Two of these fingers, identical and facing each other on 3 mm pivot pins 20 mm apart, close on sprues 3 to 9 mm thick; 4,000 a year are needed, for damp air up to 60 °C. Seen from its pivot when open, each runs in an 8 mm slot, carries a roller 8 mm across and 3.8 mm wide on a 3 × 7.5 mm needle 5.3 mm inward and 10 mm up, seats a shared 5.6 mm spring, 24 mm long, 7 mm down, and meets a 3 mm stop pin 10 mm inward and 0.5 mm up if knocked 18.5° inward. The roller is pushed outward with up to 155 N, the finger grips with 55 N at 25 mm from the pivot along its teeth, 26.7 mm below the pivot when open, and takes 40 N along the sprue; tips must open at least 18 mm, reach at least 32 mm below the pivots and meet within 17° of swing.

To serve on both sides, the finger is symmetrical about its mid-plane. I mill it from 7075-T6, 7.7 mm thick for the 8 mm slot, and hard anodise it so that its hole can run directly on the pin. The hole is reamed to 3.15 mm because the coating closes it. The needle's holes in the fork are reamed to 2.98 mm for a press fit and must be plugged during anodising: coated, they would close to 2.93 mm, and the needle could split the fork.

The toothed row leans 16° from the back, so the two rows come nearly parallel as the tips meet at 16.7°. Thirteen 90° grooves at 2 mm pitch run along the sprue and resist its creep toward the tips.

A 4 mm fork holds the roller with 0.2 mm of side play. The spring's pocket is round at its floor and flares toward the tip, because the two mouths tilt as the fingers close. It leaves 3.5 mm of solid back; that strip alone sees about 70 MPa from the 55 N grip. A hollow in the inner edge clears the stop pin and lands on it at 18.5°.

CAD program (CadQuery, mm):

```python
"""Jaw. The right jaw, open, about its pivot; the left one is the same piece turned round."""

import math
import cadquery as cq

EDGE = 0.3  # broken edges and lead-ins
SLOT_W = 8
PIVOT_X = 10
PIVOT_Z = 12
PIN_D = 3
PIN_HOLE_D = PIN_D - 0.02  # reamed, a press fit for the roller's needle; kept free of the coating
STOP_Z = 12.5  # the stop pin between the jaws, on the same scale as PIVOT_Z
JAW_T = SLOT_W - 0.3  # slot and jaw each within 0.05: 0.12 to 0.33 of play once both are anodised
JAW_BACK = 5.5
JAW_REACH = 35.6  # along the row of teeth
JAW_TIP_R = 1
JAW_BITE_R = 0.5
BITE_ANGLE = 16  # the row of teeth against the back
BITE_OFFSET = 9.6  # the crests from the pivot
TOOTH_PITCH = 2
TOOTH_DEPTH = 0.9  # 90 degree vees
TOOTH_GAPS = 13
FIRST_GAP = 33.7
JAW_HOLE_D = 3.15  # reamed; hard anodising closes it to 3.1, and it runs on the pivot pin
TAIL_X = -5.3  # the roller's axis
TAIL_Z = 10
NOSE_R = 3.5
BACK_R = JAW_BACK - TAIL_X
FORK_W = 4
FORK_DEPTH = 8
STOP_ANGLE = 18.5  # a jaw that is knocked inward meets the stop pin
HOLLOW_R = 9  # the hollow that passes round the stop pin and ends on it
POCKET_D = 6  # guides the jaw spring
POCKET_Z = -7
POCKET_X = 2  # its floor
POCKET_SEAT = 3  # round for this length above the floor
POCKET_FLARE = 2.4  # then longer toward the tip, so that the two mouths never pinch the spring
POCKET_LEAD = 0.25
ROLLER_D = 8
JAW_INSIDE = TAIL_X - NOSE_R


def swung(x, z, angle):
    """A point of the right jaw, turned shut about the pivot by angle."""
    a = math.radians(angle)
    return x * math.cos(a) + z * math.sin(a), z * math.cos(a) - x * math.sin(a)


def bite(along, depth=0):
    """A point of the jaw: along the row of teeth from the pivot, and depth under the crests."""
    return swung(depth - BITE_OFFSET, -along, -BITE_ANGLE)


def bite_at(x):
    """Where the line of the crests has this x."""
    a = math.radians(BITE_ANGLE)
    return bite((x + BITE_OFFSET * math.cos(a)) / math.sin(a))


def along_at(z):
    """How far along the row of teeth the line of the crests has this z."""
    a = math.radians(BITE_ANGLE)
    return (-z - BITE_OFFSET * math.sin(a)) / math.cos(a)


STOP_MET = swung(-PIVOT_X, STOP_Z - PIVOT_Z, -STOP_ANGLE)  # the stop pin, seen from the jaw that meets it
HOLLOW = (STOP_MET[0] - math.sqrt((HOLLOW_R - PIN_D / 2) ** 2 - (STOP_Z - PIVOT_Z - STOP_MET[1]) ** 2), STOP_Z - PIVOT_Z)
POCKET_MOUTH = (along_at(POCKET_Z), along_at(POCKET_Z - POCKET_FLARE))
JAW_TIP = bite(JAW_REACH)
JAW_HEEL = (JAW_BACK, JAW_TIP[1] + (JAW_BACK - JAW_TIP[0]) * math.tan(math.radians(BITE_ANGLE)))

crown, knee = (TAIL_X, TAIL_Z + NOSE_R), (JAW_BACK, TAIL_Z + NOSE_R - BACK_R)
openings = (
    cq.Workplane("XZ")
    .moveTo(*HOLLOW).circle(HOLLOW_R)
    .moveTo(0, 0).circle(JAW_HOLE_D / 2)
    .moveTo(TAIL_X, TAIL_Z).circle(PIN_HOLE_D / 2)
    .extrude(JAW_T, both=True)
)
jaw = (
    cq.Workplane("XZ")
    .moveTo(JAW_INSIDE, TAIL_Z)
    .lineTo(*bite_at(JAW_INSIDE))
    .lineTo(*JAW_TIP)
    .lineTo(*JAW_HEEL)
    .lineTo(*knee)
    .tangentArcPoint(crown, relative=False)
    .tangentArcPoint((JAW_INSIDE, TAIL_Z), relative=False)
    .close()
    .extrude(JAW_T / 2, both=True)
    .edges(cq.selectors.NearestToPointSelector((JAW_HEEL[0], 0, JAW_HEEL[1])))
    .fillet(JAW_TIP_R)
    .edges(cq.selectors.NearestToPointSelector((JAW_TIP[0], 0, JAW_TIP[1])))
    .fillet(JAW_BITE_R)
    .cut(openings)
    .faces("|Y").edges()
    .chamfer(EDGE)
)

# teeth
teeth = (
    cq.Workplane("XZ")
    .transformed(rotate=(0, 0, BITE_ANGLE))
    .pushPoints([(-BITE_OFFSET, k * TOOTH_PITCH - FIRST_GAP) for k in range(TOOTH_GAPS)])
    .polygon(4, 2 * TOOTH_DEPTH)
    .extrude(JAW_T / 2, both=True)
)
jaw = jaw.cut(teeth)

# fork for the roller
fork = (
    cq.Workplane("YZ", origin=(JAW_INSIDE, 0, TAIL_Z))
    .slot2D(ROLLER_D + FORK_W, FORK_W, 90)
    .extrude(FORK_DEPTH)
)
fork_lead = (
    cq.Workplane("YZ", origin=(JAW_INSIDE, 0, TAIL_Z))
    .slot2D(ROLLER_D + FORK_W + 2 * EDGE, FORK_W + 2 * EDGE, 90)
    .extrude(EDGE, taper=45)
)
jaw = jaw.cut(fork).cut(fork_lead)

# pocket for the spring: a round seat, an oblong way to it, and a lead-in square to the teeth
seat = (
    cq.Workplane("YZ", origin=(POCKET_X, 0, POCKET_Z))
    .circle(POCKET_D / 2)
    .extrude(-POCKET_SEAT)
)
way = (
    cq.Workplane("YZ", origin=(JAW_INSIDE, 0, POCKET_Z - POCKET_FLARE / 2))
    .slot2D(POCKET_FLARE + POCKET_D, POCKET_D, 90)
    .extrude(POCKET_X - POCKET_SEAT - JAW_INSIDE)
)
x, z = bite(sum(POCKET_MOUTH) / 2)
lead_w = POCKET_D + 2 * POCKET_LEAD
lead_in = (
    cq.Workplane("YZ", origin=(x, 0, z))
    .transformed(rotate=(-BITE_ANGLE, 0, 0))
    .slot2D(POCKET_MOUTH[1] - POCKET_MOUTH[0] + lead_w, lead_w, 90)
    .extrude(POCKET_D / 4, taper=45)
)
jaw = jaw.cut(seat).cut(way).cut(lead_in)

result = jaw
```
